An oil-filled electronics housing for the deep sea, four a year, has a clear acrylic lid that is sealed by an O-ring and held by M6 screws. This frame lies on the lid and spreads the screws' force, while the crew must still see in. The housing is 224 × 436 mm. From its centre, the screws stand at x ±103 with y ±209 and ±70, and at x 0 with y ±209. The room inside is 180 × 392 mm; the O-ring's middle runs 4.5 mm outside that opening. Oil pushes the lid outward with up to 1 bar.

At 1 bar the lid is pushed off with 189 × 401 mm² × 0.1 MPa = 7.6 kN, or 760 N for each of the ten screws. Acrylic would crack under bare screw heads, so a stiff frame has to carry that force along the seal.

I use 4 mm stainless 316, laser cut with the housing's outline. It needs no paint, which the screw heads would break. The holes are 6.6 mm.

The window is 160 × 370 mm, smaller than the room all round, so the metal covers the O-ring's whole line and reaches at least 12 mm inside it. The lid is pressed down on the seal between the screws as well as at them. Two opposite corners of the window are cut off at a slant; all its corners are rounded to 12 mm.

The part in FreeCAD (millimetres):

```python
"""Thruster pack bezel."""

from math import sin, tan

import FreeCAD as App
import Part
from FreeCAD import Vector

CLEAR = {3: 3.4, 4: 4.5, 5: 5.5, 6: 6.6, 8: 9, 10: 11, 12: 13.5, 16: 17.5, 20: 21}
PACKS = {  # the thruster pack holds the drivers of the valves on the manifold; the tool pack holds valves and drivers
    "Thruster": dict(at=(-280, 2515), size=(224, 436), floor=16, room=50, inset=12, board=125, top=(45, -80)),
    "Tool": dict(at=(462, 2423), size=(296, 376), floor=104, room=100, inset=22, board=120, top=(-45, -80)),  # top: where compensator and relief valve stand
}
LID_EDGE = 9
BEZEL_T = 4


def rounded(corners):
    """A closed wire through corners (x, y, radius)."""
    points, marks = [Vector(x, y, 0) for x, y, r in corners], []
    for k, (p, c) in enumerate(zip(points, corners)):
        r = c[2]
        a = (points[k - 1] - p).normalize()
        b = (points[(k + 1) % len(points)] - p).normalize()
        half = a.getAngle(b) / 2
        marks.append((p + a * (r / tan(half)), p + (a + b).normalize() * (r / sin(half) - r), p + b * (r / tan(half))))
    edges = []
    for k, (start, middle, end) in enumerate(marks):
        edges.append(Part.Arc(start, middle, end).toShape())
        edges.append(Part.LineSegment(end, marks[(k + 1) % len(marks)][0]).toShape())
    return Part.Wire(edges)


def pack_lid_spots(pack):
    w, h = (side / 2 - LID_EDGE for side in PACKS[pack]["size"])
    return [(x, y * h) for x in (-w, w) for y in (-1, -1 / 3, 1 / 3, 1)] + [(0, -h), (0, h)]


pack = "Thruster"
thickness = BEZEL_T
window = [(-80, -185, 12), (20, -185, 12), (80, -70, 12), (80, 185, 12), (-10, 185, 12), (-80, 75, 12)]
hole = CLEAR[6]

x, y = (side / 2 for side in PACKS[pack]["size"])
plate = Part.Face(rounded([(-x, -y, 5), (x, -y, 5), (x, y, 5), (-x, y, 5)])).extrude(Vector(0, 0, thickness))

cuts = [Part.makeCylinder(hole / 2, thickness + 2, Vector(px, py, -1)) for px, py in pack_lid_spots(pack)]
opening = Part.Face(rounded(window)).extrude(Vector(0, 0, thickness + 2))
cuts.append(opening.translated(Vector(0, 0, -1)))

result = plate.cut(cuts)
Part.show(result)
```
